Where a robot's turret turns on its base, the protective cloth has to overlap without twisting. This part is the standing half of that overlap. It is sewn round a 324 mm hole in a flat cloth top that doesn't turn; take that top as height 0. Inside, the turret sweeps a circle of 156 mm radius. Outside hangs a round cloth valance that turns with the turret by up to 150° each way. Its hem is 5 mm above the flat top, where its inner radius is 170 mm, narrowing to 168 at 32 mm, where a flat cloth roof closes it. Wet rock wool and cement land on the outside. Annual need is ten.

There are 12 to 14 mm between the turret's sweep and the valance, and the collar should touch neither. I put its inner radius at 163 mm at the foot and 162 at the top. That leaves at least 6 mm to the turret and about 5.5 to the valance.

At 28 mm tall it stops 4 mm short of the turning roof, and the valance laps it by more than 22 mm. Spray would have to climb that far to get in.

The slight cone comes from shaping coated fabric, 0.8 mm thick, over a cone and trimming both ends. The foot is a bare 0.8 mm edge with nothing to sew through, so the seam goes through the wall just above it. A flange turned outward at the foot wouldn't do: the flat top is in places only 3 mm wide there, too little for a seam. I ask the top's designer for 10 mm more cloth round the inside of its hole, snipped, turned up inside the collar and stitched through the collar's wall. That cloth still clears the turret by about 5.8 mm, and without it the collar can't be sewn on. Cloth suits the job because it is sewn straight to the flat top, and if it is knocked against the turret it gives. A rubbing seal of this diameter would drag and clog with cement.

CAD program (CadQuery, mm):

```python
"""Skirt collar."""

import cadquery as cq

CLOTH = 0.8
SKIRT_COLLAR = (163, 162, 28)  # to be sewn on, it needs 10 more of the flat top's cloth, turned up inside its foot and stitched through the wall


def make_cloth_ring(wide, narrow, length):
    """A collar, valance or cuff."""
    return (
        cq.Workplane("XZ")
        .polyline([(wide, 0), (wide + CLOTH, 0), (narrow + CLOTH, length), (narrow, length)])
        .close()
        .revolve(360, (0, 0, 0), (0, 1, 0))
    )


result = make_cloth_ring(*SKIRT_COLLAR)
```
